An idler pulley at the end of a toothed belt drive needs a fixed upright axle. Heights count from the belt's middle.

- The axle stands in an aluminium holder with an 8.0 mm bore. The holder's top face is at −11 and its underside at −20.
- The pulley has two ball bearings of 8 mm bore and 5 mm width. Their outer faces are at −10.2 and +10.2. Only the inner rings may touch the axle's supports.
- The inner rings are 10.6 mm in outside diameter. Around them, out to 13.6 mm, the seals lie 0.3 mm below the bearings' outer faces.
- The pulley must be held down, yet come off for service.
- A cover strip passes at +13.5.
- The belt pulls sideways at height 0 with up to 450 N. The pulley turns at up to 1,000 rpm.
- The yearly need is 3,000.

The axle is a cantilever, loaded 11 mm above the holder. On 8 mm diameter, 450 × 11 / 50.3 mm³ gives 98 MPa, which 303 stainless carries. It is turned from bar and ground on both fits.

The foot is 8.03 mm thick and 8.5 mm long, and is pressed into the holder up to a collar. The collar is 10.5 mm wide and 0.8 mm high. It lifts the lower bearing off the holder and touches only its inner ring.

The journal is 7.99 mm, so the bearings slide on by hand. Above the upper bearing a 6 mm groove takes a standard clip, which comes off sideways for service, with at most 0.1 mm of play. The clip is 12 mm wide and reaches over the seal, but the seal lies 0.3 mm lower, so the clip too touches only the inner ring. The top ends at +12.2, under the strip.

The model, in build123d:

```python
"""Idler axle. The belt's middle, from which the brief counts heights, is at z = 46 here."""

from build123d import *

BELT_Z = 46
PULLEY_W = 17
FLANGE_T = 0.61
FLANGED_HALF = PULLEY_W / 2 + FLANGE_T
BEARINGS = {"F688": (8, 16, 5, 10.6), "6900": (10, 22, 6, 13.8), "6903": (17, 30, 7, 21.2)}  # bore, outside, width, inner ring
BEARING_FIT = 0.01
BEARING_RIM_T = 1.1
DECK_Z = 35
PRESS_FIT = 0.03
IDLER_HALF = FLANGED_HALF + BEARING_RIM_T
AXLE_D, AXLE_COLLAR_D, AXLE_FOOT_L, AXLE_TOP = BEARINGS["F688"][0], 10.5, 8.5, 58.2
CLIP_D = 12
CLIP_GROOVE_D = 6
CLIP_T = 0.7
CLIP_PLAY = 0.05
CLIP_Z = BELT_Z + IDLER_HALF + CLIP_PLAY
UP = (Align.CENTER, Align.CENTER, Align.MIN)


def stepped_shaft(steps, chamfered, size):
    """Round steps (diameter, start, end), with a chamfer at each rim (diameter, z) listed."""
    with BuildPart() as shaft:
        for d, start, end in steps:
            with Locations((0, 0, start)):
                Cylinder(d / 2, end - start, align=UP)
        rims = shaft.edges().filter_by(GeomType.CIRCLE)
        chamfer([e for e in rims for d, z in chamfered if abs(e.radius - d / 2) < 0.001 and abs(e.center().Z - z) < 0.001], size)
    return shaft.part


def make_ring(outside, bore, thickness):
    with BuildPart() as ring:
        Cylinder(outside / 2, thickness, align=UP)
        Cylinder(bore / 2, thickness, align=UP, mode=Mode.SUBTRACT)
    return ring.part


def idler_axle_steps():
    """Diameter, start and end of each step: foot, collar and journal."""
    bearing_z = BELT_Z - IDLER_HALF
    return [(AXLE_D + PRESS_FIT, DECK_Z - AXLE_FOOT_L, DECK_Z), (AXLE_COLLAR_D, DECK_Z, bearing_z), (AXLE_D - BEARING_FIT, bearing_z, AXLE_TOP)]


steps = idler_axle_steps()
with BuildPart() as axle:
    add(stepped_shaft(steps, [steps[0][:2], steps[-1][::2]], 0.4))
    with Locations((0, 0, CLIP_Z)):
        add(make_ring(CLIP_D, CLIP_GROOVE_D, CLIP_T + CLIP_PLAY), mode=Mode.SUBTRACT)

result = axle.part
```
